Please design a slide washer for the hinge of an arm brace. It lies between a nylon plate that swings and an aluminium disc, 32 mm across, that stands still. A fixed nose of 11.95 mm diameter passes through the washer. A fixed stop pin, 5 mm in diameter, also passes through, 12 mm from the nose's axis.

With the plate resting on its other side, the space between plate and disc is 0.9 mm. Scatter in the plate, the nose and the washers on both sides of the plate, this one's own thickness included, can take up to 0.3 mm of that, and swelling of the nylon another 0.07 mm. The hinge must never bind, yet should not rattle more than it has to.

A hand pushing on the joint tilts the plate with up to 9 N m, which the washer feels near its rim. No grease, as it runs beside clothing. Ten a year.

Scatter and swell together take 0.37 mm, so 0.4 mm must stay free. Of the 0.9 mm space that leaves 0.5 mm for the washer, a thickness that comes as sheet.

Acetal slides dry on nylon and takes up little water itself. Ten flat rings a year are laser cut; a die would never earn its keep.

The outside is 32 mm, the full width of the disc, because the tilt is carried at the rim: 9 N m across 32 mm is 281 N, and a smaller washer would raise it. The bore is 12.2 mm, free on the nose. A 5.2 mm hole lets the stop pin through and keeps the washer still with the disc, so all the sliding is against the plate. Outside that hole 1.4 mm of material remains.

The part in OpenSCAD (millimetres):

```openscad
// Disc washer.

$fn = 96;

DISC_D = 32;
DISC_WASHER_T = 0.5;
THRUST_BORE = 12.2;
THRUST_PIN_HOLE = 5.2;
STOP_AT = 12;

module slide_washer_outline() {
    difference() {
        circle(d = DISC_D);
        circle(d = THRUST_BORE);
        translate([STOP_AT, 0])
            circle(d = THRUST_PIN_HOLE);
    }
}

// between the plate and the disc, kept still by the stop pin
linear_extrude(DISC_WASHER_T)
    slide_washer_outline();
```
